- Clamps a thin flexible cup to an output ring and centres the two on each other. Datum: the cup's inside floor, positive toward the output.
- Cup boss: 40 across, 3 thick, bore 20 H6. The floor flexes outside the boss.
- Output ring: bore 20 H6 from 3 onward. The driven link's spigot comes down to 8.
- Eight M6 × 14 screws on a 30 mm circle, heads 10 across, about 12.5 kN each. They need at least 7 mm of thread in the ring.
- Four 3 mm pins on 26, turned 22.5° from the screws, end at the floor and must not drop out.
- An input hub turns 13.8 behind the floor; the screw heads are 6 high.
- Runs in grease, 3,000 needed a year.

Screws in clearance holes can't centre the cup, so a sleeve does it. It is 19.99 js6 outside, which enters both H6 bores with little play, and 6 long: 3 mm in the boss and 3 in the ring, clear of the link's spigot.

The plate is 3 thick. That leaves 8 mm of each screw in the ring and the heads well clear of the hub. At 40 mm it matches the boss and reaches as far out as the screw heads. Its edge toward the cup is rounded by 1 mm, so the flexing floor doesn't work against a corner. It has no holes in line with the pins, so it closes the pins' inner ends.

C45 serves, as nothing slides here. The plate is turned from bar, drilled with eight 6.6 mm holes and tumbled. A 15 mm bore lightens the sleeve.

CAD program (build123d, mm):

```python
"""Clamp plate. Its sleeve centres the cup on the output ring.

Z points to the output, from the face under the screw heads; the cup's inside floor is at Z = 3.
"""

from build123d import *

EDGE = 0.3  # broken edge
LEAD = 0.5  # lead-in of bores, seats and spigots
SPIGOT_PLAY = 0.01  # taken off the sleeve, which is js6 in H6 bores
OUTPUT_BORE = 20  # H6, in the cup's boss and in the output ring
OUTPUT_HOLES = 8
BOSS_CIRCLE = 30
BOSS_ANGLE = 180 / OUTPUT_HOLES
BOSS_D = 40
BOSS_HOLE = 6.6
SLEEVE_BORE, SLEEVE_L = 15, 6  # the sleeve ends 2 short of the driven link's spigot
PLATE_T, PLATE_EDGE_R = 3, 1  # rounded where the diaphragm flexes


def half_section(corners):
    """The outline through corners (radius, z) in the XZ plane; a third number rounds that corner."""
    with BuildSketch(Plane.XZ) as section:
        with BuildLine():
            Polyline(*(corner[:2] for corner in corners), close=True)
        make_face()
        for r, z, radius in (corner for corner in corners if len(corner) == 3):
            fillet(section.vertices().sort_by_distance((r, z, 0))[0], radius)
    return section.sketch


bore, sleeve, rim, top = SLEEVE_BORE / 2, (OUTPUT_BORE - SPIGOT_PLAY) / 2, BOSS_D / 2, PLATE_T + SLEEVE_L
with BuildPart() as plate:
    revolve(half_section([
        (bore + EDGE, 0), (rim - EDGE, 0), (rim, EDGE), (rim, PLATE_T, PLATE_EDGE_R), (sleeve, PLATE_T), (sleeve, top - LEAD),
        (sleeve - LEAD, top), (bore + LEAD, top), (bore, top - LEAD), (bore, EDGE),
    ]), axis=Axis.Z)
    with PolarLocations(BOSS_CIRCLE / 2, OUTPUT_HOLES, BOSS_ANGLE):
        Hole(BOSS_HOLE / 2)

result = plate.part
```
